The spindle turns a disposable mixing element inside a resin nozzle. Datum: upper face of its ball bearing, z up.

- Ball bearing, bore 4 mm, from z = 0 to -5.
- Bronze bush, bore 4 mm, from -27.5 to -35.5.
- Lip seals for a 4 mm shaft, from -35.5 to -38.5 and from -63 to -66.
- The element's socket covers z = -71 to -78. It is D-shaped, for a 4 mm shaft with a flat 1.5 mm from the axis. A springy bead at z = -72.5 holds it, and it is pulled off by hand with about 13 N.
- Coupling, bore 5 mm, from z = 24 up, with a set screw at z = 29.
- 3,000 rpm, 0.8 N m at peak.
- Resin, hardener and solvent at the lower end.
- 150 a year.

Two lip seals run on this shaft at π x 4 mm x 50 turns a second = 0.63 m/s, so it needs a hard, smooth surface that resin and solvent don't corrode. It is turned from stainless steel 420, hardened, and ground below its head.

The shaft is 4 mm from the tip at z = -78 up to the bearing, where it is 5 µm larger for a press fit. Above that it steps to 5 mm and runs to z = 33. The step rests on the bearing's inner ring and takes the pull when an element is removed.

A flat at each end, 8 mm long and 1.5 mm from the axis, takes the coupling's set screw above and turns the element below. A groove 3.2 mm across and 2 mm wide catches the bead. This groove is the weakest section, and the flat takes another 0.1 mm off one side of it. Counted as a 3 mm round, it sees 16 x 800 / (π x 3³) = 151 MPa at peak torque, which hardened 420 bears.

Both lip seals slide over the lower flat and groove when the nozzle is put together, and square edges there can cut the seals' lips. The groove's rims and the upper edge of the tip's taper are therefore rounded to 0.2 mm. This takes half of the groove's 0.4 mm depth, and the bead still catches.

A square end to the lower flat would be a step of 0.5 mm, and a 0.2 mm round would leave 0.3 mm of it standing. So the flat runs out up a ramp of 1 in 3, from z = -70 to -68.5. The nearer seal ends at -66 and still runs on the full round.

The other edges of flat and ramp are rounded to 0.2 mm by hand as this end is polished, after grinding. Against the round shaft they are blunt, 135° or more, and lose less than 0.02 mm.

CAD program (CadQuery, mm):

```python
"""Mixer spindle."""

import cadquery as cq

BEARING_W = 5
SPINDLE_D = 4
SPINDLE_ENDS = (-78, 33)
SPINDLE_FLAT = (1.5, 8)
SPINDLE_SEAT, SPINDLE_HEAD = SPINDLE_D + 0.005, 5  # k5, pressed into its bearing up to the head's shoulder
DETENT_D = 3.2
DETENT = (4.5, 6.5)
LIP_ROUND, LIP_RAMP = 0.2, 3  # for the seals' lips, which slide over the lower end: rounded rims, and a ramp of 1 in 3 out of the flat


def turned(points):
    """Revolves an outline of (diameter, z) about z."""
    return cq.Workplane("XZ").polyline([(d / 2, z) for d, z in points]).close().revolve(360, (0, 0), (0, 1))


def make_mixer_spindle():
    """From the top of its bearing; one flat takes the coupling's set screw, the other turns the element."""
    (low, top), (flat, length) = SPINDLE_ENDS, SPINDLE_FLAT
    spindle = turned([
        (0, low), (SPINDLE_D - 0.8, low), (SPINDLE_D, low + 0.7),
        (SPINDLE_D, low + DETENT[0]), (DETENT_D, low + DETENT[0]), (DETENT_D, low + DETENT[1]), (SPINDLE_D, low + DETENT[1]),
        (SPINDLE_D, -BEARING_W), (SPINDLE_SEAT, -BEARING_W), (SPINDLE_SEAT, 0),
        (SPINDLE_HEAD, 0), (SPINDLE_HEAD, top - 0.4), (SPINDLE_HEAD - 0.8, top), (0, top),
    ])
    spindle = (
        spindle.edges("%CIRCLE")
        .filter(lambda e: e.Center().z < low + length and abs(e.radius() - SPINDLE_D / 2) < 1e-4)
        .fillet(LIP_ROUND)  # the groove's two and the taper's, while they are full circles
    )
    upper_flat = (
        cq.Workplane("XY")
        .box(SPINDLE_D - flat, 2 * SPINDLE_D, length, centered=(False, True, False))
        .translate((flat, 0, top - length))
    )
    lower_flat = (  # the lower flat and its ramp; their own edges are rounded in polishing
        cq.Workplane("XZ")
        .polyline([(flat, low), (SPINDLE_D, low), (SPINDLE_D, low + length + LIP_RAMP * (SPINDLE_D - flat)), (flat, low + length)])
        .close()
        .extrude(SPINDLE_D, both=True)
    )
    return spindle.cut(upper_flat).cut(lower_flat)


result = make_mixer_spindle()
```
